One knight in a figural chess set is a British lancer on a rearing horse, carrying a lance with a pennant. His plinth has a flat top 20 mm across and a hole 5 mm wide and 7 mm deep at its centre, which is the datum. Horse and rider must stay inside a 34.5 mm square and below 70 mm. Players lift him by whatever they catch first, so helmet, lance and pennant each take 5 N sideways with the plinth held. Forty are needed a year, painted.

A rearing horse fits a small square, because its length goes upwards: nose to tail it takes about 26 mm. It stands on three points, two hind hooves and the tail, which reaches the base and props the horse from behind.

He is printed upright in resin, because 40 a year can't carry the cost of a mould for so deep a shape.

A free lance would be the first thing to break. This one is about 2.1 mm thick and starts at the rider's right boot. It leans inward, is fused to the rim of the helmet, and ends 4 mm below the helmet's spike, so a finger on the head meets the spike first. The pennant is short and thick for cloth, and it is still the part I would test first.

The spike's tip is 60.5 mm above the plinth. A 4.5 mm peg, 6 mm long, leaves room for glue.

CAD program (CadQuery, mm):

```python
"""Lancer."""

from math import cos, pi, sin
import cadquery as cq

GAP = 0.5
GROUND_R = 10
GROUND_T = 2.5
PEG_D = 5
PEG_L = 6
BELT_T, BARREL_R, FOLD = 0.4, 1.05, 0.09  # a fold's depth against the cloth's girth
LANCE_FOOT = (-7, -2, 15.4)
LANCE_TIP = (-2.8, 3.6, 56.5)
SHOULDERS = (0, 3, 46)
HEM, FLARE, SASH = 18, 5.9, -48


def ground():
    peg_r = (PEG_D - GAP) / 2
    profile = [(0, -PEG_L), (peg_r, -PEG_L), (peg_r, 0), (GROUND_R, 0), (GROUND_R, 1.5), (GROUND_R - 1.5, GROUND_T), (0, GROUND_T)]
    return cq.Workplane("XZ").polyline(profile).close().revolve(360, (0, 0, 0), (0, 1, 0)).val()


def section(wide, deep, folds):
    """An oval, smooth or gathered into folds."""
    count = 2 * (folds or 4)
    rim = [cq.Vector(wide * cos(2 * pi * k / count), deep * sin(2 * pi * k / count)) * (1 - FOLD * (folds and k % 2)) for k in range(count)]
    if folds:
        edges = [cq.Edge.makeSpline([rim[k - 1], rim[k], rim[k + 1]], parameters=[0, 1, 2]) for k in range(0, count, 2)]
    else:
        edges = [cq.Edge.makeSpline(rim, periodic=True, parameters=list(range(count + 1)))]
    return cq.Face.makeFromWires(cq.Wire.assembleEdges(edges))


def carved(*rows, folds=0):
    """A flowing body through sections (x, y, z, half width, half depth) that stand square to its line; one size makes a section round."""
    spots, across = [cq.Vector(*row[:3]) for row in rows], cq.Vector(1, 0, 0)
    runs = [(b - a).normalized() for a, b in zip(spots, spots[1:])]
    wires = []
    for row, spot, before, after in zip(rows, spots, runs[:1] + runs, runs + runs[-1:]):
        way = (before + after).normalized()
        across = across - way * across.dot(way)
        plane = cq.Plane(origin=spot, xDir=across, normal=way)
        wires.append(section(row[3], row[-1], folds).moved(cq.Location(plane)).outerWire())
    return cq.Solid.makeLoft(wires).clean()


def mirrored(side, rows):
    return [(side * x, *rest) for x, *rest in rows]


def fused(*parts):
    *others, base = parts
    return base.fuse(*others).clean()


TORSO = [(0, 0.4, 2.4, 1.5), (0, 0.4, 0.8, 4.2, 2.4), (0, 0.3, -1.6, 5.6, 3.2), (0, 0, -5.5, 5.1, 3.7), (0, 0, -10.5, 4.1, 3),
         (0, 0.1, -15, 4.7, 3.3), (0, 0.2, -19, 3.9, 2.6)]
HELMET = [(0, 0.2, 7.4, 3.6, 4.2), (0, 0.1, 9, 3, 3.4), (0, 0, 10.8, 1.9), (0, 0, 12.2, 0.9), (0, 0, 14.5, 0.7)]
UPPER_ARM = [(-0.25, 0.7), (-0.1, 1.8), (0.25, 2.2), (0.65, 2), (1, 1.7), (1.17, 0.7)]  # as (share of the length, radius)
FOREARM = [(-0.2, 0.6), (0, 1.5), (0.35, 1.8), (0.7, 1.6), (1, 1.45)]
ARMS = {"front": [(7, 0, -8.2), (3.6, -3.4, -11)],
        "slope": [(8.4, 3.2, -7.4), (6.9, -1.3, -7.2)]}  # elbow and wrist


def head():
    nose = carved((0, -2.6, 7.2, 0.3), (0, -3, 6.2, 0.4, 0.6), (0, -3.2, 5.3, 0.6, 0.8))
    eyes = cq.Workplane(origin=(0, -3.5, 6.6)).rarray(2.4, 1, 2, 1).sphere(0.8)
    mouth = cq.Workplane(origin=(0, -3.3, 4.5)).box(1.6, 1.4, 0.4)
    ears = cq.Workplane(origin=(0, 0, 5.9)).rarray(4.5, 1, 2, 1).sphere(0.7)
    neck = carved((0, 0.5, 0.5, 2.1), (0, 0.3, 3, 1.8), (0, 0.2, 5.6, 1.7))
    skull = carved((0, -1.7, 2.9, 0.8), (0, -1.1, 3.7, 1.8, 2), (0, -0.4, 5.3, 2.4, 2.9), (0, -0.1, 7.2, 2.5, 3), (0, 0, 8.6, 1.7, 2.1))
    return (
        cq.Workplane(obj=skull)
        .union(cq.Workplane(obj=nose))
        .cut(eyes)
        .cut(mouth)
        .union(ears)
        .union(cq.Workplane(obj=neck))
        .union(cq.Workplane(obj=carved(*HELMET)))
        .val()
    )


def arm(side, pose):
    """A sleeve, and a hand with fingers and thumb."""
    shoulder, elbow, wrist = [cq.Vector(*spot) for spot in mirrored(side, [(4.9, 0.3, -1.7), *ARMS[pose]])]
    parts = [carved(*[(*(a + (b - a) * share).toTuple(), r) for share, r in rows])
             for a, b, rows in ((shoulder, elbow, UPPER_ARM), (elbow, wrist, FOREARM))]
    cuff = cq.Location(cq.Plane(origin=wrist, normal=wrist - elbow))
    fingers = carved((0, 0, -1.5, 0.9), (0, 0, 0.4, 1.05), (0, 0, 1.9, 1.4, 1.1), (0, 0.2, 3.4, 1.1, 0.7), folds=6)
    thumb = carved((0.2 * side, 0, 0.5, 0.5), (1.1 * side, 0.5, 1.5, 0.6), (1.3 * side, 1, 2.6, 0.45))
    return fused(*parts, fingers.moved(cuff), thumb.moved(cuff))


def torso():
    """With a waist belt, and a belt over the shoulder."""
    girth = carved(*[(x, y, z, *[half + BELT_T for half in halves]) for x, y, z, *halves in TORSO])
    sash = cq.Workplane().box(20, 20, 1.6).rotate((0, 0, 0), (0, 1, 0), SASH).translate((0, 0, -4.6))
    belts = cq.Workplane(origin=(0, 0, -10.6)).box(20, 20, 2.2).union(sash)
    return fused(carved(*TORSO), cq.Workplane(obj=girth).intersect(belts).val())


def bust():
    """From the hat to the skirt of the coat, which ends HEM below the shoulders."""
    skirt = carved((0, 0, -10.5, 3.6, 2.5), (0, 0, -14.5, 5.6, 4.1), (0, 0, -(14.5 + HEM) / 2, 2.9 + FLARE / 2, 2.2 + 0.4 * FLARE),
                   (0, 0, -HEM, FLARE, 0.8 * FLARE))
    return [part.translate(cq.Vector(*SHOULDERS)) for part in (torso(), skirt, head(), arm(-1, "slope"), arm(1, "front"))]


def boot(x, y, z, turn):
    shoe = carved((0, 2.3, 0.8, 0.8), (0, 1.2, 0.9, 1.7, 1.6), (0, -1.4, 0.8, 1.7, 1.5), (0, -3.7, 0.5, 1.4, 1), (0, -4.7, 0.4, 0.6))
    return shoe.rotate(cq.Vector(0, 0, 0), cq.Vector(0, 0, 1), turn).translate(cq.Vector(x, y, z))


def mount():
    """A rearing horse, with its rider's legs."""
    parts = [carved((0, 8, 17.6, 1.8), (0, 6.2, 19.4, 4.7), (0, 2.6, 22.6, 5.4, 5.7), (0, -1.4, 26.2, 4.9, 5.4), (0, -4.8, 30.2, 4.1, 4.9),
                    (0, -6.6, 35.4, 2.6, 3.4), (0, -7.4, 40, 2, 2.5), (0, -8, 42.6, 1.1)),  # rump to poll
             carved((0, -6.8, 42.6, 0.9), (0, -8.8, 41, 2.2, 2.5), (0, -11.4, 38, 1.5, 1.7), (0, -13, 36, 1.5), (0, -13.7, 35.1, 0.7)),  # head
             carved((0, -7, 43.4, 0.5), (0, -5, 40.6, 1, 1.3), (0, -3.4, 36, 1.1, 1.4), (0, -1.6, 32, 0.7), folds=5),  # mane
             carved((0, 7.4, 22, 1), (0, 9.6, 18, 1.6), (0, 8.8, 10, 2.3), (0, 7, 1.5, 1.9), folds=6)]  # tail
    for side in (-1, 1):
        parts += [carved(*mirrored(side, rows)) for rows in (
            [(2.2, 4.8, 23, 1.8), (3, 3.8, 19, 2.8, 3.9), (3.3, 2.2, 14, 2.1, 2.7), (3.1, 4.2, 9, 1.5, 1.7), (3.1, 3, 5, 1.4), (3.1, 2, 1.5, 2)],  # hind leg
            [(2, -4, 28, 1.9), (2.6, -8.4, 27.4, 1.8), (2.8, -11.6, 25.8, 1.3), (2.8, -11.8, 22.6, 1), (2.7, -10, 19.6, 1.3)],  # foreleg
            [(1, -7.6, 41.4, 0.7), (1.5, -7.5, 43.2, 0.7), (1.7, -7.5, 44.8, 0.4)],  # ear
            [(1.8, 3, 32, 2.3), (4.2, 0.8, 28.8, 2.5), (5.7, -1.2, 24.6, 1.9), (5.8, 0, 20, 1.8), (5.7, 1, 15.4, 1.3)])]  # the rider's leg
        parts.append(boot(side * 5.7, 0.6, 14.6, side * 10))
    return fused(*parts)


lance = carved((*LANCE_FOOT, 1.1), (*LANCE_TIP, BARREL_R))
pennant = carved((0.3, -0.3, -2.4, 0.8), (-1.5, -0.3, -1.9, 1.4, 1), (-4, 0, -1, 0.6)).translate(cq.Vector(*LANCE_TIP))

result = cq.Workplane(obj=fused(*bust(), mount(), lance, pennant, ground()))
```
